Design the rest that holds a folded rotor arm against the side of a drone while it rides in a van. It bolts to a vertical rail face with two M5 bolts, one at the datum and one 17 mm below. The folded arm is a horizontal 50 mm tube, parallel to the face, with its axis 103 mm out and 67 mm up. It swings in from outside and is pushed in and pulled out by hand. A tank wall stands 36 mm out from the face, from 35 mm above the datum upward, so the rest has to pass beneath it. A 1 g sideways jolt pulls the arm outward with about 150 N. Sun, rain and spray chemicals reach it, and the carbon tube must not be scratched. Yearly need: 1,200.

The rest must spring, yet stand 100 mm out without sagging. A hard polyurethane, TPU of 70 Shore D, does both and is kind to the tube. It is injection-moulded as one profile 28 mm wide, drafted both ways from the middle; a slide forms the bolt holes.

The foot is 16 mm thick. From it an arm runs out below the tank wall, then climbs to a ring with 11 mm lips. The mouth faces outward and is 40 mm wide, so each lip gives 5 mm as the 50 mm tube snaps past. Flared edges guide the tube in.

Two windows and five small holes core out the thick places, which would otherwise sink and cool slowly. Whether the lips hold 150 N and still open by hand has to be measured on first mouldings.

That pull sets the foot's thickness. Both bolts sit below the arm, so 150 N at 67 mm up puts 10 N·m on the section at the upper bolt hole, 22.5 mm wide. A foot of 8 mm would bear 42 MPa there, where this TPU yields at some 25 MPa; at 16 mm it bears 10.5 MPa. The nearer window starts outside these 16 mm, so the foot keeps its thickness up to the top of the arm. Two of the small holes, 6 mm wide, run across the foot to core it, one between the bolts and one above them, both clear of that section.

The frame's designer is asked for M5 x 55 bolts: they pass through 30 mm of rail and 16 mm of foot, and a lock nut takes some 7 mm more.

The model, in build123d:

```python
"""Arm rest."""

from build123d import *

CLEARANCE = {3: 3.4, 4: 4.5, 5: 5.5, 6: 6.6, 8: 9}
DRAFT = 0.75
BEAM_Y = {"front": -255, "rear": 410}
BEAM_Z = {"front": 95, "rear": -95}
BEAM_HALF = 152
RAIL_W = 30
FRAME_HALF = BEAM_HALF + RAIL_W
RAIL_RUN, RAIL_FALL = BEAM_Y["rear"] - BEAM_Y["front"], BEAM_Z["front"] - BEAM_Z["rear"]
RAIL_MID_Y = (BEAM_Y["rear"] + BEAM_Y["front"]) / 2
TUBE_D = 50
FOLDED_X = 285
REST_Y, REST_W, REST_MOUTH, REST_LIP, REST_BOLT_Z = -20, 28, 40, 11, (-17, 0)
X = Vector(1, 0, 0)
CUT = Mode.SUBTRACT


def mirrored(half):
    return [*half, *((-p[0], *p[1:]) for p in reversed(half) if p[0])]


def outline(corners):
    """A sketch through corners (x, y) or (x, y, radius)."""
    area = sum(a[0] * b[1] - a[1] * b[0] for a, b in zip(corners, [*corners[1:], corners[0]]))
    with BuildSketch(mode=Mode.PRIVATE) as sketch:
        Polygon(*[tuple(p[:2]) for p in (corners if area > 0 else corners[::-1])], align=None)
        for p in corners:
            if len(p) > 2 and p[2]:
                fillet(sketch.vertices().sort_by_distance((p[0], p[1], 0))[0], p[2])
    return sketch.sketch


def rods(points, way, d, length, mode=Mode.ADD):
    add([Solid.make_cylinder(d / 2, length, Plane(Vector(p), z_dir=way)) for p in points], mode=mode)


def holes(points, way, d, depth):
    rods(points, way, d, depth, CUT)


def rail_z(y):
    return (RAIL_MID_Y - y) * RAIL_FALL / RAIL_RUN


REST_FOOT = 16  # the arm's pull bends it at the upper bolt

x, z, r = FOLDED_X - FRAME_HALF, BEAM_Z["front"] - rail_z(REST_Y), TUBE_D / 2
with BuildPart() as rest:
    with BuildSketch(Plane.XZ):
        add(outline([(0, -27, 1), (REST_FOOT, -27, 2), (REST_FOOT, 8, 2), (30, 8, 10), (x + 4, z - r - 6), (x - 24, z + r), (36, 30, 10), (0, 30, 4)]))  # it reaches round the tank's shoulder
        with Locations((x, z)):
            Circle(r + REST_LIP)
            Circle(r, mode=CUT)
        add(outline([(x + out, z + up) for up, out in mirrored([(REST_MOUTH / 2, 0), (REST_MOUTH / 2, 15), (REST_MOUTH / 2 + 17, 40)])]), mode=CUT)  # the lips spring apart over the folded arm
        add(outline([(REST_FOOT, 15, 2), (31, 15, 2), (31, 23, 2), (REST_FOOT, 23, 2)]), mode=CUT)
        add(outline([(35, 17, 2), (79, 32, 2), (80, 44, 2), (73, 55, 2), (68, 66, 2)]), mode=CUT)
        with Locations((x - 16, z - 29.5), (x - 32, z + 1), (x - 29, z + 11), (REST_FOOT / 2, sum(REST_BOLT_Z) / 2), (REST_FOOT / 2, 15)):  # the last two core the foot, clear of its bolts
            Circle(3, mode=CUT)
    extrude(amount=REST_W / 2, both=True, taper=DRAFT)
    holes([(0, 0, bolt) for bolt in REST_BOLT_Z], X, CLEARANCE[5], REST_FOOT)

result = rest.part
```
